We need the plate that ties a wheel's upper kingpin bearing to its steering motor. Datum: the kingpin axis at the bearing's lower face; x runs toward the motor.

- Bearing 42 x 12, from below; it carries 450 N upward on its outer ring.
- Deck underside at height 14, with M6 screws from above at x 48 and 92, y ±14.
- Column from below at x 74: M8 screw, 5 m6 dowels at x 63.5 and 84.5, which must slide in.
- Motor from below at x 140: pilot 40, four M5 on a 70 circle at 0, 90, 180 and 270° from x. It must shift 1.5 either way to tension the belt, moved by a 12 mm cam spigot at x 175.
- Stop pin 10 m6 at radius 35, 11° to either side of x, depending on the corner's hand.

The belt pulls 2.1 kN at height 32. Up to x 20, stay within 30 of the kingpin axis at the sides and outer end. Dry, indoors; 160 a year.

Bearing seat, dowel holes and motor opening must keep their places to each other, so I mill the plate from 6061-T6 and tap it in a jig. At 14 mm it fills the height between bearing face and deck.

The seat is 41.98 across and 12 deep. The 2 mm left above it, with a 36 mm hole, forms the lip that the outer ring pushes against. The dowel holes are 5.03, so the plate slides over the column's pins.

The motor opening and its three screw slots are 3 mm longer than they are wide, which gives the belt its adjustment. The cam's slot runs crosswise, so that turning the cam moves the motor along x. Two stop-pin holes let one plate serve both hands.

The plate is 58 wide at the kingpin and widens to 93 round the motor. The belt runs 25 mm above mid-thickness: 2.1 kN x 25 mm on the 42 mm left beside the motor opening gives about 38 MPa.

The part in build123d (millimetres):

```python
"""Steering plate. Here z counts from the ground: the bearing's lower face, the brief's datum, lies at z = 290."""

import math
from build123d import *

CLEAR = {3: 3.4, 4: 4.5, 5: 5.5, 6: 6.6, 8: 9}
HOUSING = 0.02
DOWEL_PRESS = 0.03
STEER_IN, STEER_OUT = 22, 90  # steers like a car, turns on the spot (62) and runs sideways (90), where the tyres of an axle stand 16 apart
BEARINGS = {"6005": (25, 47, 12, 32), "6004": (20, 42, 12, 27), "6002": (15, 32, 9, 20.4)}  # bore, outside, width, inner ring
PLATE_Z = 290
PLATE_HALF = 29
MOTOR_SCREW_R = 35
PLATE_SCREWS = [(x, y) for x in (48, 92) for y in (-14, 14)]
COLUMN_X = 74
COLUMN_DOWEL = (5, 10.5)
COLUMN_DOWEL_HOLE = 5.03  # H7: cup and steering plate slide onto the two dowels, which are pressed into the column
STEERING_STOP = (10, 30)
STOP_RADIUS = 35
STOP_ASIDE = 45 - (STEER_OUT - STEER_IN) / 2
CAM_D = 12
CAM_THROW = 1.5
BELT_PITCH = 8
BELT_TEETH = 57
PULLEY_TEETH = 22
BELT_CENTRES = (BELT_TEETH - PULLEY_TEETH) * BELT_PITCH / 2
DECK_Z = 304
CUT = Mode.SUBTRACT
WAYS = {"X": (1, 0, 0), "Y": (0, 1, 0), "Z": (0, 0, 1)}


def across(axis, at=0):
    """The sketch plane square to an axis; its coordinates are the other two, in alphabetical order."""
    return {"X": Plane.YZ.offset(at), "Y": Plane.XZ.offset(-at), "Z": Plane.XY.offset(at)}[axis]


def polar(r, angle, centre=(0, 0)):
    return centre[0] + r * math.cos(math.radians(angle)), centre[1] + r * math.sin(math.radians(angle))


def outline(points):
    """A closed sketch through points; a third value rounds that corner."""
    area = sum(a[0] * b[1] - a[1] * b[0] for a, b in zip(points, [*points[1:], points[0]]))
    with BuildSketch() as sketch:
        Polygon(*[p[:2] for p in points[:: 1 if area > 0 else -1]], align=None)
        for x, y, radius in [p for p in points if len(p) > 2 and p[2]]:
            fillet(sketch.vertices().sort_by_distance((x, y, 0))[0], radius)
    return sketch.sketch


def slot(length, width, at=(0, 0), angle=0):
    with BuildSketch() as sketch:
        with Locations(at):
            SlotOverall(length, width, rotation=angle)
    return sketch.sketch


def discs(places, d):
    with BuildSketch() as sketch:
        with Locations(*places):
            Circle(d / 2)
    return sketch.sketch


def prism(shape, axis, start, end, mode=Mode.ADD):
    """Extrudes a sketch or an outline along an axis, from start to end."""
    shape = outline(shape) if isinstance(shape, list) else shape
    return extrude(across(axis, start) * shape, amount=end - start, dir=WAYS[axis], mode=mode)


def holes(places, d, axis, start, end):
    return prism(discs(places, d), axis, start, end, CUT)


COLUMN_DOWELS = [(COLUMN_X + side * COLUMN_DOWEL[1], 0) for side in (-1, 1)]


def column_seat(start, end):
    holes([(COLUMN_X, 0)], CLEAR[8], "Z", start, end)
    holes(COLUMN_DOWELS, COLUMN_DOWEL_HOLE, "Z", start, end)


CAM_AT, *MOTOR_SCREWS = [polar(MOTOR_SCREW_R, angle, (BELT_CENTRES, 0)) for angle in (0, 90, 180, 270)]  # all clear of the belt's runs
STOP_HOLES = [polar(STOP_RADIUS, side * STOP_ASIDE) for side in (-1, 1)]  # one for the corners of either hand
BELT_TAKE_UP, PLATE_BORE, MOTOR_PILOT = 2 * CAM_THROW, 36, 40.2
MOTOR_SLOT, CAM_SLOT = slot(MOTOR_PILOT + BELT_TAKE_UP, MOTOR_PILOT, (BELT_CENTRES, 0)), slot(CAM_D + BELT_TAKE_UP, CAM_D, CAM_AT, 90)

reach = MOTOR_SCREW_R + 16
half = [(-PLATE_HALF, PLATE_HALF, 20), (BELT_CENTRES + PLATE_HALF - reach, PLATE_HALF, 10), (BELT_CENTRES, reach, 12), (CAM_AT[0] + CAM_D / 2 + 6, 9, 8)]
with BuildPart() as plate:
    prism(half + [(x, -y, r) for x, y, r in half[::-1]], "Z", PLATE_Z, DECK_Z)
    holes([(0, 0)], BEARINGS["6004"][1] - HOUSING, "Z", PLATE_Z, PLATE_Z + 12)
    holes([(0, 0)], PLATE_BORE, "Z", PLATE_Z, DECK_Z)
    holes(PLATE_SCREWS, 6, "Z", PLATE_Z, DECK_Z)
    holes(STOP_HOLES, STEERING_STOP[0] - DOWEL_PRESS, "Z", PLATE_Z, DECK_Z)
    column_seat(PLATE_Z, DECK_Z)
    for opening in (MOTOR_SLOT, CAM_SLOT, *[slot(CLEAR[5] + BELT_TAKE_UP, CLEAR[5], place) for place in MOTOR_SCREWS]):  # the motor slides in these
        prism(opening, "Z", PLATE_Z, DECK_Z, CUT)

result = plate.part
```
